On a drone's landing gear, a horizontal brace ties the left and right legs together. Design one half of the clamp at each crossing; an opposite half closes from the other side. The leg is a 25 mm tube that must not be drilled. The brace is a 20 mm tube that ends 18 mm from the leg's axis and has a 4.5 mm cross hole 32 mm from it. The front legs stand 11° off square to their brace and the rear legs 9.5°, and the same part must serve both. In a hard landing the brace pulls with up to 400 N. Expect mud, sun and chemicals. With four in each drone, 8,000 are needed a year.

The leg cannot be drilled, so it has to be gripped; the brace already has a hole, so a bolt can hold it. I set the leg's trough at 10.2° off square. That is within 0.8° of both legs, so one mould covers front and rear.

The leg trough has the tube's own 12.5 mm radius, and the half stops 0.5 mm short of the middle plane. The two halves therefore never meet, and their M4 bolts squeeze the leg. The brace trough is 20.5 mm across, so it does not steal that squeeze.

One bolt sits 19 mm beyond the leg's axis with its head in a pocket. The other passes through the brace. There 400 N bears on two nylon bosses 3.75 mm thick, one in each half: 400 / (2 × 4 × 3.75) = 13 MPa, which glass-filled nylon carries easily. The shells are 3.5 mm thick or a little less, and open toward the parting plane, so the half moulds without slides.

The part in OpenSCAD (millimetres):

```openscad
// Tee half A.

$fn = 96;

SKID_D = 25;
BRACE_D = 20;
TEE_BOLTS = [-19, 32];
TEE_SEAT = 14;
TEE_SKEW = 10.2;  // between the skews of the front and the rear leg to its brace

wall = 3.5;
split_z = 0.5;
bolt_seat = 4.5;
eps = 0.01;

// A round boss or pin that is d across at z0 and narrows by its draft toward z1.
module post(d, z0, z1, draft = 0) {
    translate([0, 0, z0])
        cylinder(h = z1 - z0, r1 = d / 2, r2 = d / 2 - (z1 - z0) * tan(draft));
}

// Lays the z axis along the skewed leg.
module along_leg() {
    rotate([-90, 0, -TEE_SKEW]) children();
}

// Lays the z axis along the brace.
module along_brace() {
    rotate([0, 90, 0]) children();
}

module brace_trough(end) {
    along_brace() post(BRACE_D + 0.5, 0, end);
}

module body() {
    along_leg()
        rotate_extrude()
            polygon([[0, -22.5], [SKID_D / 2 + wall, -22], [SKID_D / 2 + wall, 22], [0, 22.5]]);
    along_brace()
        rotate_extrude()
            polygon([[0, 0], [BRACE_D / 2 + wall, 0], [BRACE_D / 2 + wall, 44], [0, 44.5]]);
    translate([TEE_BOLTS[0], 0, 0]) post(12, 0, bolt_seat, 2);
    translate([TEE_BOLTS[1], 0, 0]) post(10, 0, TEE_SEAT, 2);
}

difference() {
    intersection() {
        body();
        translate([-50, -50, split_z]) cube([100, 100, 50]);
    }
    along_leg() cylinder(h = 60, d = SKID_D, center = true);
    brace_trough(50);
    for (x = TEE_BOLTS)
        translate([x, 0, 0]) post(4.5, 0, TEE_SEAT + eps, -0.6);
    // room for the bolt head beside the leg
    translate([TEE_BOLTS[0] - 1, 0, 0]) post(10.4, bolt_seat, 20, -2);
}
```
